- Closes the dust-bag chamber of a robot vacuum's dock. The owner opens it by hand, without tools, to change the bag.
- Datum: centre of the chamber mouth, on the front face of its flange.
- Chamber mouth: 184 × 108 mm. The bag begins 4 mm behind the flange face.
- Four magnets, 6 × 3 mm, sit flush in the flange at x ±104, y ±30. Four more of the same size are available for the door.
- A foam gasket 3 mm thick, 196 × 120 mm outside and 184.4 × 108.4 mm inside, should be squeezed to about 2.2 mm.
- The door sits in an opening of 222 × 128 mm with 12 mm corners. A curved cover panel leaves 12 mm in front of the flange at the sides and 24 mm in the middle.
- Suction in the chamber: up to 20 kPa.
- Indoors, dusty air.
- 300,000 a year.

Suction pulls the door shut, so the magnets only hold it while the blower is off. I mould it in ABS as a 3 mm plate, 218 × 124 mm, which leaves 2 mm all round in the opening. At 20 kPa over the 184 × 108 mm mouth the plate sees about 14 MPa. By plate theory it bows some 4 mm, which stays short of the bag 6 mm behind it.

A rim 2 mm thick and 5.1 mm deep enters the mouth with 0.3 mm of play a side. It centres the door and keeps the gasket from creeping inward. Four pads 2 mm high carry the magnets, which stand 0.2 mm proud of them. When they meet the flange's magnets, the door stops 2.2 mm off the flange, and that sets the gasket's squeeze. A grip 50 mm long and 8 mm high stands on the upper half of the front. Everything draws in one direction, so the tool needs no slides.

The model, in FreeCAD:

```python
"""Bag door. z = 0 is the back of its plate, 2.2 in front of the flange's face; y is up and z points out of the chamber."""

import math
import FreeCAD as App
import Part
from FreeCAD import Vector

DRAFT = 0.6
PLATE_T = 3
SIDES = (1, -1)
BOND = 0.06  # play of a glued seat
BAG_BOX = (-95, 95, 317, 431)
DOOR = (BAG_BOX[1] - BAG_BOX[0] - 2 * PLATE_T, BAG_BOX[3] - BAG_BOX[2] - 2 * PLATE_T)
DOOR_MAGNETS = [(s * 104, t * 30) for s in SIDES for t in SIDES]


def pad(w, h, r, z, y=0):
    """Outline of a rounded rectangle about (0, y) at height z."""
    arcs = []
    for i, (sx, sy) in enumerate([(1, 1), (-1, 1), (-1, -1), (1, -1)]):
        center = Vector(sx * (w / 2 - r), y + sy * (h / 2 - r), z)
        arcs.append(Part.makeCircle(r, center, Vector(0, 0, 1), 90 * i, 90 * (i + 1)))
    edges = []
    for i, arc in enumerate(arcs):
        following = arcs[(i + 1) % 4]
        edges += [arc, Part.makeLine(arc.Vertexes[-1].Point, following.Vertexes[0].Point)]
    return Part.Wire(edges)


def prism(w, h, r, z0, z1, y=0, angle=DRAFT):
    """The rounded rectangle drawn from z0 to z1, narrowing on the way."""
    t = abs(z1 - z0) * math.tan(math.radians(angle))
    return Part.makeLoft([pad(w, h, r, z0, y), pad(w - 2 * t, h - 2 * t, r - t, z1, y)], True, True)


def post(point, d, z0, z1):
    """A round post drawn down from z0 to z1, narrowing on the way."""
    length = z0 - z1
    tip = d / 2 - length * math.tan(math.radians(DRAFT))
    return Part.makeCone(d / 2, tip, length, Vector(*point, z0), Vector(0, 0, -1))


def bore(point, d, z0, z1):
    return Part.makeCylinder(d / 2, z1 - z0, Vector(*point, z0))


def fence(outer, inner, z0, z1):
    """A free-standing wall between two outlines, drafted on both faces."""
    return prism(*outer, z0, z1).cut(prism(*inner, z0, z1, angle=-DRAFT))


w, h = DOOR
plate = Part.Face(pad(w + 34, h + 16, 12, 0)).extrude(Vector(0, 0, PLATE_T))
wall = fence((w - 0.6, h - 0.6, 9), (w - 4.6, h - 4.6, 7), 0, -5.1)
posts = [post(p, 9, 0, -2) for p in DOOR_MAGNETS]
grip = prism(50, 2.4, 1, PLATE_T, PLATE_T + 8, y=25)

door = plate.multiFuse([wall, grip] + posts).removeSplitter()
result = door.cut([bore(p, 6 + BOND, -2, 0.8) for p in DOOR_MAGNETS])
Part.show(result)
```
